- Floor, back and top of the switchgear space in a mill's hood. It keeps dust and the drive's heat off the electrics.
- Datum: the lower left rear corner; x right, y forward, z up (mm).
- Separate walls close the left side at x 0, the right at 868 and the front at y 330. The front right corner is bent, with an inside radius of 2.
- Room in height: z -4 to 577.
- Inverter, 16 kg: centre x 665, z 297; screws at ±90, ±190. Its heat sink, 210 x 356, must stand in the draught behind the back.
- Mounting plate: four standoffs at x 75 and 535, z 119 and 524.
- Cables below: M40 glands at (665, 40) and (830, 262); M20 at y 60.5, x 168, 230, 262, 312, 370, and at y 132, x 314, 400.
- Fan cable: M20 in the back, x 830, z 501.
- Mains wires under the top: two tie mounts, screwed into M5 clinch nuts at x 594 and 744, y 60.5.
- Door pins, 8 mm, pass at (784, 320); the beacon's nut above (755, 252).
- 60 a year.

Three walls from one sheet leave no seam along the upper and lower edges of the back, where the drive's warm air passes. The sheet is 2 mm DC01, laser cut and bent twice into a U, 868 mm wide, 330 deep and 564 high. Its open sides are closed by separate walls.

The back has a 212 x 358 mm window for the heat sink, 1 mm clear all round. The sink then stands 78 mm out into the draught, and most of the inverter's heat never enters the box. Four holes round the window take M6 clinch nuts, since 2 mm of sheet would hold only two turns of thread under 16 kg.

Most of the cables leave through the floor. The holes are 20.5 and 40.5 mm for M20 and M40 glands. Floor and top each have a 10 mm hole in line with the door's pivot, through which the 8 mm pins are driven. The front right corners are clipped by 4 mm to clear the bend there.

The beacon's nut is reached through a 50 mm hole in the top. Left open, it would let in the warm air and dust under the hood's roof through almost 20 cm². A closed rubber grommet for a 50 mm hole, pierced for the beacon's wires, therefore shuts it. It is threaded onto the wires before they are connected, and pushed in from below once the nut is tight.

CAD program (build123d, mm):

```python
"""Switchgear box."""

from functools import cache
from build123d import *

SIDES = (-1, 1)
RIGHT_END = 1630
HALF_DEPTH = 530
MOUNT_SCREW = 14
SHEET = 2
BEND_R = 2
WALL_IN = HALF_DEPTH - SHEET
PIVOT_IN = 12
PIVOT_EDGE = 14
PIVOT_PASS = 10
SWITCH_DOOR_X = (782, 1558)
SWITCH_DOOR_Z = (795, 1327)
BEACON_AT = (1515, -450)
BOX_LEFT, BOX_BACK, BOX_Z = 760, -198, (779, 1343)
GEAR_PLATE_AT = (1065, 1073)
GEAR_PLATE_T = 3
STANDOFF_L = 20
GEAR_PLATE_Y = BOX_BACK - STANDOFF_L - GEAR_PLATE_T
GEAR_PLATE_SCREWS = [(x, z) for x in (-230, 230) for z in (-175, 230)]
DIN_H = 7.5
CONE_INVERTER_X = (1074, 1160)
EARTH_X = 1160
TERMINALS_X = {"left side": 928, "turner": 1072, "right side": 990, "water": 1022}
ENTRY_H = 30
GLAND_Y = -330
ENTRY_Y = GEAR_PLATE_Y - DIN_H - ENTRY_H
INVERTER_AT = (1425, 1076)
INVERTER_ENDS = 178
HEAT_SINK_W, HEAT_SINK_H = 210, 80  # stands out through the back of the box, in the hood fan's draught
INVERTER_Y = BOX_BACK - SHEET + HEAT_SINK_H
INVERTER_SCREWS = [(x, z) for x in (-90, 90) for z in (-190, 190)]
INVERTER_TERMINALS = {"mains": (-75, 118, 3, 14), "motor": (0, 118, 6, 14), "earth": (70, 118, 1, 14), "control": (-75, 190, 8, 6)}  # x, height, poles, pitch
ISOLATOR_AT = (-460, 1220)
ISOLATOR_ENTRY = 38
FAN_GLAND = (1590, BOX_BACK, 1280)
MAINS_TIE_X = (1490, 1340)
LARGE_GLANDS = {"motor": (INVERTER_AT[0], INVERTER_Y - INVERTER_TERMINALS["motor"][1]), "supply": (RIGHT_END - SHEET - ISOLATOR_ENTRY, ISOLATOR_AT[0])}
SMALL_GLANDS = {**{name: (x, ENTRY_Y) for name, x in TERMINALS_X.items()}, **{s: (x, GLAND_Y) for s, x in zip(SIDES, CONE_INVERTER_X)}, "earth": (EARTH_X - 30, ENTRY_Y)}
CLINCH = {4: (5.4, 7.9, 2), 5: (6.4, 8.7, 2), 6: (8.7, 11, 4)}  # hole, body and height
ADD, CUT = Mode.ADD, Mode.SUBTRACT
UP = (Align.CENTER, Align.CENTER, Align.MIN)
TO = {"+x": Rot(0, 90, 0), "-x": Rot(0, -90, 0), "+y": Rot(-90, 0, 0), "-y": Rot(90, 0, 0), "+z": Rot(0, 0, 0), "-z": Rot(180, 0, 0)}
ORIGIN = [(0, 0, 0)]


def on(point, way="+z", spin=0):
    """A place at point, with its z along way."""
    return Pos(*point) * TO[way] * Rot(0, 0, spin)


def span(size):
    """From and to: a pair as it is, a number about zero."""
    return sorted(size) if isinstance(size, (tuple, list)) else (-size / 2, size / 2)


def width(pair):
    return pair[1] - pair[0]


def middle(pair):
    return (pair[0] + pair[1]) / 2


def at_y(y, points):
    return [(x, y, z) for x, z in points]


def at_z(z, points):
    return [(x, y, z) for x, y in points]


def shifted(points, du, dv):
    return [(u + du, v + dv) for u, v in points]


def outline(plane, corners):
    """A sketch through corners (u, v) or (u, v, radius)."""
    with BuildSketch(plane) as sketch:
        Polygon(*[c[:2] for c in corners], align=None)
        for u, v, r in (c for c in corners if len(c) == 3 and c[2]):
            fillet(sketch.vertices().sort_by_distance((u, v, 0))[0], r)
    return sketch.sketch


def prism(axis, corners, length, mode=ADD):
    """An outline extruded along x (corners y, z), y (x, z) or z (x, y)."""
    a, b = span(length)
    plane = {"x": Plane.YZ.offset(a), "y": Plane.XZ.offset(-b), "z": Plane.XY.offset(a)}[axis]
    extrude(outline(plane, corners), b - a, dir=plane.z_dir, mode=mode)


def block(x, y, z, mode=ADD):
    x, y, z = span(x), span(y), span(z)
    with Locations((middle(x), middle(y), middle(z))):
        Box(width(x), width(y), width(z), mode=mode)


def boss(d, length, way="+z", points=ORIGIN, mode=ADD):
    with Locations(*[on(p, way) for p in points]):
        Cylinder(d / 2, length, align=UP, mode=mode)


def drill(d, depth, way="+z", points=ORIGIN):
    boss(d, depth, way, points, CUT)


def folded(line, t=SHEET, r=BEND_R):
    """The section of a bent sheet that lies to the left of line."""
    points = [Vector(*p) for p in line]
    normals = [Vector(a.Y - b.Y, b.X - a.X).normalized() for a, b in zip(points, points[1:])]
    right, left = [], []
    for k, p in enumerate(points):
        a, b = normals[max(k - 1, 0)], normals[min(k, len(normals) - 1)]
        q, bent, leftward = p + (a + b) * (t / (1 + a.dot(b))), 0 < k < len(normals), a.cross(b).Z > 0
        right.append((p.X, p.Y, (r + t * leftward) * bent))
        left.append((q.X, q.Y, (r + t * (not leftward)) * bent))
    return right + left[::-1]


@cache
def make_switchgear_box():
    """Floor, back and top in one piece; the origin is the lower left corner of its back, and the front lies toward -y (the brief's y, reversed)."""
    w, depth, h = RIGHT_END - SHEET - BOX_LEFT, WALL_IN + BOX_BACK, width(BOX_Z)
    with BuildPart() as box:
        prism("x", folded([(-depth, 0), (0, 0), (0, h), (-depth, h)]), (0, w))
        prism("z", [(w, -depth), (w, 4 - depth), (w - 4, -depth)], (0, h), CUT)
        for d, glands in ((40.5, LARGE_GLANDS), (20.5, SMALL_GLANDS)):
            drill(d, SHEET, "+z", at_z(0, shifted(glands.values(), -BOX_LEFT, -BOX_BACK)))
        drill(PIVOT_PASS, h, "+z", [(SWITCH_PIVOT[0] - BOX_LEFT, SWITCH_PIVOT[1] - BOX_BACK, 0)])
        drill(50, SHEET, "-z", [(BEACON_AT[0] - BOX_LEFT, BEACON_AT[1] - BOX_BACK, h)])  # for the beacon's nut; a pierced grommet shuts it
        drill(8.7, SHEET, "-y", at_y(0, shifted(GEAR_PLATE_SCREWS, GEAR_PLATE_AT[0] - BOX_LEFT, GEAR_PLATE_AT[1] - BOX_Z[0])))  # standoffs
        drill(20.5, SHEET, "-y", [(FAN_GLAND[0] - BOX_LEFT, 0, FAN_GLAND[2] - BOX_Z[0])])
        drill(CLINCH[5][0], SHEET, "-z", [(x + MOUNT_SCREW - BOX_LEFT, ENTRY_Y - BOX_BACK, h) for x in MAINS_TIE_X])
        with Locations((INVERTER_AT[0] - BOX_LEFT, 0, INVERTER_AT[1] - BOX_Z[0])):
            block(HEAT_SINK_W + 2, (-SHEET, 0), 2 * INVERTER_ENDS + 2, CUT)
            drill(CLINCH[6][0], SHEET, "-y", at_y(0, INVERTER_SCREWS))
    return box.part


SWITCH_PIVOT = (SWITCH_DOOR_X[1] - PIVOT_EDGE, PIVOT_IN - HALF_DEPTH, SWITCH_DOOR_Z[0])

result = make_switchgear_box()
```
